We need the seat between a travelling machine's top frame and each of the four trolleys it hangs from. Take the trolley block's centre as datum, x across the runway beam and y outward along it.

- The block's foot is 120 × 230 mm. It is held by four M10 screws at x ±35, y ±100, which reach 10 mm below the foot.
- Below lies a welded frame of 130 mm square tube with 6 mm walls and 12 mm corners. A side tube covers y 15 to 145. A cross tube meets it from inside, centred on x = 0 at one runway beam and 25 mm to one side at the other. There the frame's end tube, level with the rest, runs alongside on the other side, from 60 mm off the block's centre.
- If the runway is uneven, two trolleys carry everything: 9 kN up on one block, acting at y = +55.

Nothing may stand out past the side tube. The hall is dry. We build 24 a year.

The tube's wall is too thin for a good M10 thread, so the pad has to supply it. I cut it from 12 mm S235 plate: the screws get 10 mm of thread, one diameter, and end 2 mm short of the tube.

With the pull 55 mm off centre, the outer two screws share 9 × 155/200 = 7.0 kN. That is 3.5 kN each, or 60 MPa in an M10.

The pad is 190 × 270 mm. Its outer edge stops 10 mm inside the tube's side, which leaves room for the weld. Across the runway beam it covers the full width of the cross tube in both positions, with 30 mm over each side when centred, and 5 and 55 mm when offset; the last 35 of those 55 mm lie over the end tube. One pad therefore suits all four places. The corners have a 5 mm radius.

The four holes are tapped after welding, so that weld distortion can't move them. Where the cross tube is offset, the inner hole next to the end tube has its centre only 5 mm inside the cross tube's side, and a drill sent on through would run down the 6 mm side wall. Drill that hole to 15 mm at full diameter, measured from the pad's top, and finish it with a bottoming tap: the screw still gets its 10 mm of thread, and the tube's corner keeps over 3 mm of wall.

The model, in OpenSCAD:

```openscad
// Trolley pad.

$fn = 96;

eps = 0.01;

SIDES = [-1, 1];

function grid(dx, dy, x = 0, y = 0) =
    [for (i = SIDES, j = SIDES) [x + i * dx / 2, y + j * dy / 2]];

// Where the cross tube is offset, the hole over its side wall is drilled only 15 deep at full diameter, from the pad's top
PAD_T = 12;  // the pad is tapped after welding; the holes run on into the tube under it, which isn't modelled here
PLATE_R = 5;
TROLLEY_PAD = [190, 270, PAD_T];
TROLLEY_SCREWS = grid(70, 200);

module holes(points, d, depth) {
    for (p = points)
        translate([p[0], p[1], -eps])
            cylinder(d = d, h = depth + 2 * eps);
}

module slab(size, radius) {
    linear_extrude(size[2])
        offset(r = radius)
            square([size[0] - 2 * radius, size[1] - 2 * radius], center = true);
}

// A rectangular plate on z = 0; each pattern is [points, diameter].
module flat(size, patterns) {
    difference() {
        slab(size, PLATE_R);
        for (pattern = patterns)
            holes(pattern[0], pattern[1], size[2]);
    }
}

flat(TROLLEY_PAD, [[TROLLEY_SCREWS, 10]]);
```
